Whatever drips from the fittings on an instrument's front must be caught, noticed and led away before it finds the cables. 200 trays are needed a year.

Datum: x from the middle, y rearwards from the case's front plane, z from the bench.

- Fittings drip as far forward as y -38 at x 107 to 129, and y -29 near the middle, where the injection valve's stand out level at x up to ±10.
- Mounts on a wall at y 1.5 with M3 threads at x 0, ±166, z 28.5. The front plates end at z 33.
- Case underside at z 12.
- Drain at (0, -31), into a funnel open from y -35.5 to -10.5 at z 0, or into a glued socket for a 9 mm stub, 4 long.
- Sensor, 16 x 10 mm, at (30, -17); it must be wet before 20 mL has leaked. Its lead leaves at x 30, z 26 through a 21 x 7 mm slot in the wall, in a slit grommet whose rim is 23 x 9 mm and 1.2 mm thick. The lead is drawn through with its plug on, 7.8 x 4.5 mm.
- If the drain blocks, liquid spills forwards.
- A front cover locates on 5 mm pegs at (±55, -10), up to z 31.

The tray is 356 mm long and has a falling floor, a weir, a stub and pegs. At 200 a year that suits sintered nylon better than a mould. It is built standing on end and sealed with paint, because sintered nylon is slightly porous.

It reaches forward to y -42, beyond the farthest drip, with 2 mm walls; the front edge steps back 9 mm over the middle. Its inside ends at y -31 there, 2 mm beyond the injection valve's fittings. A step of 12 mm would end it at y -28, 1 mm short of them, and their drips could land on the lip and run off outside. The floor falls 2 mm from each end to a level middle. There the drain's rim stands 1.5 mm high. About 5 mL gathers over the level part and as much again on the slopes before any runs off, so the sensor is wet at half the allowed leak.

The lip is at z 25.5, but a 20 mm wide notch has its sill at z 20. That is 3 mm under the cable slot, so a blocked drain spills forwards first. The back wall's top slopes forwards, 0.3 mm under the front plates, and sheds what runs down them. A pocket behind it leaves room for the grommet.

The part in CadQuery (millimetres):

```python
"""Leak tray."""

import cadquery as cq

SHEET = 1.5
CLEAR = {2.5: 2.9, 3: 3.4, 4: 4.5, 5: 5.5}
NOSE = 42
FOOT_H = 12
FLOOR = FOOT_H + SHEET
LEAK_WAY = (30, 26)
WAY_SLOT = (21, 7)
GROMMET_RIM = 2
LEAK_SLOT = (11, 6)
LEAK_HALF, LEAK_DEPTH, LEAK_LIP, LEAK_WALL = 178, NOSE, 25.5, 2
LEAK_DRAIN, STUB_D, STUB_L, STUB_BORE = (0, 11 - LEAK_DEPTH), 9, 4, 6
LEAK_FALL = 2
WEIR_H = 1.5
OVERFLOW = (20, 20)  # width and sill of the notch in the lip: a blocked drain spills forward, 3 under the cable slot
LEAK_SCREWS = [(x, 28.5) for x in (-166, 0, 166)]
FACE_LOW = 33


def cable_slots(points, y, depth=SHEET, size=WAY_SLOT):
    """Level slots, from this y to the rear."""
    return cq.Workplane("XZ", origin=(0, y, 0)).pushPoints(points).slot2D(*size).extrude(-depth)


notch, recess, floor, top = 53, 9, FOOT_H + LEAK_WALL, FACE_LOW - 0.3  # behind the recess the inside still ends 2 beyond the injection valve's fittings

half = [(LEAK_HALF, 0), (LEAK_HALF, -LEAK_DEPTH), (notch + 3, -LEAK_DEPTH), (notch - 3, recess - LEAK_DEPTH)]
drain_wall = cq.Workplane("XY", origin=(*LEAK_DRAIN, FOOT_H)).circle(9).extrude(LEAK_LIP - FOOT_H)
tray = (
    cq.Workplane("XY", origin=(0, 0, FOOT_H))
    .polyline([(-x, y) for x, y in half] + half[::-1])
    .close()
    .extrude(LEAK_LIP - FOOT_H)
    .edges("|Z and (not >Y)")
    .fillet(3)
    .union(drain_wall)
    .faces(">Z")
    .wires()
    .toPending()
    .offset2D(-LEAK_WALL)
    .cutBlind(floor - LEAK_LIP)
)

# the floor's fall
fall = (
    cq.Workplane("XZ", origin=(0, -1, 0))
    .polyline([(notch + 7, floor), (LEAK_HALF - 1, floor), (LEAK_HALF - 1, floor + LEAK_FALL)])
    .close()
    .extrude(LEAK_DEPTH - 2)
)
tray = tray.union(fall).union(fall.mirror("YZ"))

# back, against the frame; its top sheds forward what runs down the fronts
back = (
    cq.Workplane("YZ")
    .polyline([(-LEAK_WALL, FLOOR + 3), (SHEET, FLOOR + 3), (SHEET, top), (-LEAK_WALL, top - 1.2)])
    .close()
    .extrude(LEAK_HALF - 2, both=True)
)
tray = tray.union(back)

# pegs for the front cover
pegs = (
    cq.Workplane("XY", origin=(0, 0, FOOT_H + 1))
    .pushPoints([(-notch - 2, -10), (notch + 2, -10)])
    .circle(5 / 2)
    .extrude(18)
)
tray = tray.union(pegs)

# drain stub and weir
drain = cq.Workplane("XY", origin=(*LEAK_DRAIN, FOOT_H - STUB_L))
tray = tray.union(drain.circle(STUB_D / 2).extrude(STUB_L + LEAK_WALL + WEIR_H))
bore = (
    cq.Workplane("XY", origin=(*LEAK_DRAIN, floor + WEIR_H))
    .circle(STUB_BORE / 2)
    .extrude(-(STUB_L + LEAK_WALL + WEIR_H))
)
tray = tray.cut(bore)

overflow = cq.Workplane("XY", origin=(0, -LEAK_DEPTH, OVERFLOW[1])).box(
    OVERFLOW[0], LEAK_DRAIN[1] + 4 + LEAK_DEPTH, LEAK_LIP - OVERFLOW[1], centered=(True, False, False)
)
tray = tray.cut(overflow)

screws = (
    cq.Workplane("XZ", origin=(0, -LEAK_WALL, 0))
    .pushPoints(LEAK_SCREWS)
    .circle(CLEAR[3] / 2)
    .extrude(-(LEAK_WALL + SHEET))
)
tray = tray.cut(screws)
tray = tray.cut(cable_slots([LEAK_WAY], -LEAK_WALL, LEAK_WALL, LEAK_SLOT))
tray = tray.cut(cable_slots([LEAK_WAY], 0, SHEET, [size + GROMMET_RIM + 0.5 for size in WAY_SLOT]))  # room for the grommet

result = tray
```
